- Two of these, one above and one below, clamp the tabs of the servo that turns a robot's head. Together they form the platform that nods.
- Datum: the platform's middle; x along the nod axis, y fore and aft.
- Servo: case 22.6 (along y) x 12.2, centred; tabs 2.5 thick with screw holes 27.8 apart. Its lead stands out 1.2 at one end, 3.7 wide, and the lower plate goes on over it.
- A pivot plate stands at each end, inner face at x = ±23.1, 3 thick, with slots 4.25 x 3.25 at y = ±7.5 for each of the two.
- An M3 screw comes in along the nod axis from each end, as far as x = ±14.6, halfway between the two plates, and needs a nut there that can't turn. It pulls with about 67 N.
- Head and servo weigh about 80 g.
- 400 a year.

The nuts decide this shape. The servo's tabs hold the two plates 2.5 mm apart, and an M3 nut is 5.5 mm across its flats, so it reaches 1.5 mm into each. I cut a pocket in both edges at the width the nut has there, 4.9 mm plus 0.25 mm play, and a 2 mm slot where the screw grazes the plate. Closing the platform traps both nuts.

The plate is laser-cut 3 mm acrylic: a 53 mm disc cut off straight at ±23.1 mm to meet the pivot plates. Two 4 mm tabs at each end go into their slots and stop just short of the outer face.

The window is 23 x 12.7 mm. A notch at one end passes the lead and runs on into the screw hole, so the plate slides over the servo's bottom. The upper plate doesn't need the notch but has it too, so both are one piece.

The model, in build123d:

```python
"""Neck disc. Two of these clamp the pan servo's tabs, and shut in the tilt pivots' nuts, whose corners lie in the gap between them.
Here z = 0 is the plate's own middle plane; the two stand 2.75 above and below the platform's middle."""

import math
from build123d import *

SHEET = 3
PLAY = 0.25                                 # tab in its slot, nut in its pocket
LEAD_IN = 0.5
M3_HOLE, M2_HOLE = 3.2, 2.2
M3_FLATS, M3_NUT = 5.5, 2.4
NUT_DEPTH, T_SLOT_DEPTH = 3.5, 9.5          # from the plate's edge
RELIEF = 0.6                                # radius at the root of each ledge that a nut bears on
END_PLAY = 0.1
PANEL_LENGTH = 104
INSIDE = 54                                 # between the two uprights that the platform nods in
SERVO_TAB = 2.5
SERVO_HOLES = 27.8
SERVO_WINDOW, WINDOW_CORNER = (23, 12.7), 0.7
LEAD_NOTCH = (4.4, 1.3)
DISC_D, DISC_TAB, DISC_TAB_Y = 53, 4, 7.5
BUSH_FLANGE = (7, 0.8)
TRUNNION_X = INSIDE / 2 - END_PLAY - BUSH_FLANGE[1] - SHEET / 2
DISC_EDGE = TRUNNION_X - SHEET / 2
DISC_POCKET = (2 * M3_FLATS - SERVO_TAB) * math.tan(math.radians(30))  # an M3 nut's width where it enters each disc
DISC_SLOT = math.sqrt(M3_HOLE**2 - SERVO_TAB**2)                        # and that of the screw's hole


def servo_cutout(hole=M2_HOLE):
    """Window and tab holes of an SG90, about the middle of its case."""
    with BuildSketch() as cutout:
        RectangleRounded(*SERVO_WINDOW, WINDOW_CORNER)
        if hole:
            with GridLocations(SERVO_HOLES, 0, 2, 1):
                Circle(hole / 2)
    return cutout.sketch


def collar_cutout():
    """Window and tab holes for a plate that goes on over the servo's bottom: the lead passes in a notch, which opens into the screw hole"""
    with BuildSketch() as cutout:
        add(servo_cutout())
        with Locations((SERVO_WINDOW[0] / 2, 0)):
            Rectangle(2 * LEAD_NOTCH[1], LEAD_NOTCH[0])
            Rectangle(SERVO_HOLES - SERVO_WINDOW[0], M2_HOLE)
    return cutout.sketch


def tabs(length, width):
    """A strip whose two ends are tabs, with a lead-in at each corner."""
    with BuildSketch() as strip:
        Rectangle(length, width)
        chamfer(strip.vertices(), LEAD_IN)
    return strip.sketch


def t_slot(screw=M3_HOLE, nut=M3_FLATS):
    """The way of an M3 screw from an edge at x = 0, and its nut's pocket; the ledges run out in a radius."""
    with BuildSketch() as slot:
        Rectangle(2 * T_SLOT_DEPTH, screw)
        with Locations((NUT_DEPTH + (M3_NUT + PLAY) / 2, 0)):
            Rectangle(M3_NUT + PLAY, nut + PLAY)
        with Locations((NUT_DEPTH + RELIEF, 0)), GridLocations(0, nut + PLAY, 1, 2):
            Circle(RELIEF)
    return slot.sketch


def t_slot_pair(width, y=0, **sizes):
    """A T-slot in each of two edges that lie width apart."""
    with BuildSketch() as pair:
        with Locations((0, y)), PolarLocations(-width / 2, 2):
            add(t_slot(**sizes))
        Rectangle(width, 2 * PANEL_LENGTH, mode=Mode.INTERSECT)
    return pair.sketch


with BuildPart() as disc:
    with BuildSketch():
        Circle(DISC_D / 2)
        Rectangle(2 * DISC_EDGE, DISC_D, mode=Mode.INTERSECT)
        with GridLocations(0, 2 * DISC_TAB_Y, 1, 2):
            add(tabs(2 * (DISC_EDGE + SHEET) - PLAY, DISC_TAB))
        add(t_slot_pair(2 * DISC_EDGE, screw=DISC_SLOT, nut=DISC_POCKET), mode=Mode.SUBTRACT)
        add(collar_cutout(), rotation=-90, mode=Mode.SUBTRACT)
    extrude(amount=SHEET / 2, both=True)

result = disc.part
```
